Design the upright edge that closes the tip of a pallet fork and carries a photoelectric sensor looking ahead; 400 a year. It hangs under a flat tip plate, 170 mm wide for the first 28 mm from the fork's end and then tapering to 96 mm wide at 120 mm. The fork's end walls are upright and 32 mm high below the plate, which slopes down by 7° toward the tip. The sensor has an M12 × 1 barrel 80 mm long and must look out at the middle, no more than 10° below level. The tip brushes against plastic pallet feet as it enters, on dry floors.

One strip of 4 mm S235, folded four times, follows the tip plate round both sides and the front. It has no joints on the faces that rub along pallet feet. The flanks turn in by 22° behind the front face, so a fork that enters off centre is guided into the opening.

The strip is 32 high to match the fork's walls. It stands 1 mm inside the plate's edge, which leaves a corner for the weld. Inside radii are 7 mm, easy to fold in 4 mm steel and without sharp corners.

The two ends are cut at 7°, so they stand upright against the fork although the tip slopes.

The front face has an M12 × 1 thread at half height, so the sensor looks 7° down, along the tip. About three turns in the wall position the sensor, its face just behind the front, and a lock nut from inside holds it.

CAD program (CadQuery, mm):

```python
"""Fork nose."""

from math import radians, tan
import cadquery as cq

SENSOR_D = 12
FORK_WIDE = 170
TIP_LONG = 120
TIP_DROOP = 7
NOSE_HIGH = 32
NOSE_HALF = 48
NOSE_T = 4
NOSE_STRAIGHT = 28


def mirrored(*half):
    """Corners on the +y side, followed by their mirror images."""
    return [*half, *[(x, -y) for x, y in half[::-1] if y]]


def nose_line(inset=0, back=0):
    return mirrored(
        (back, FORK_WIDE / 2 - inset),
        (NOSE_STRAIGHT, FORK_WIDE / 2 - inset),
        (TIP_LONG - inset, NOSE_HALF - inset),
    )


nose = (
    cq.Workplane("XY")
    .polyline(nose_line(1)[::-1]).close()
    .extrude(-NOSE_HIGH)
    .edges("|Z and (not <X)").fillet(2 * NOSE_T + 3)
)
# the hollow runs out through the open back
hollow = (
    cq.Workplane("XY")
    .polyline(nose_line(1, back=-2 * NOSE_T)[::-1]).close()
    .offset2D(-NOSE_T, "intersection")
    .extrude(-NOSE_HIGH)
    .edges("|Z and (not <X)").fillet(NOSE_T + 3)
)
# its ends stand upright when the tip droops
ends = (
    cq.Workplane("XZ")
    .polyline([(0, 0), (0, -NOSE_HIGH), (NOSE_HIGH * tan(radians(TIP_DROOP)), -NOSE_HIGH)]).close()
    .extrude(FORK_WIDE, both=True)
)
sensor = (
    cq.Workplane("YZ", origin=(TIP_LONG, 0, -NOSE_HIGH / 2))
    .circle(SENSOR_D / 2)
    .extrude(-2 * NOSE_T)
)

result = nose.cut(hollow).cut(ends).cut(sensor)
```
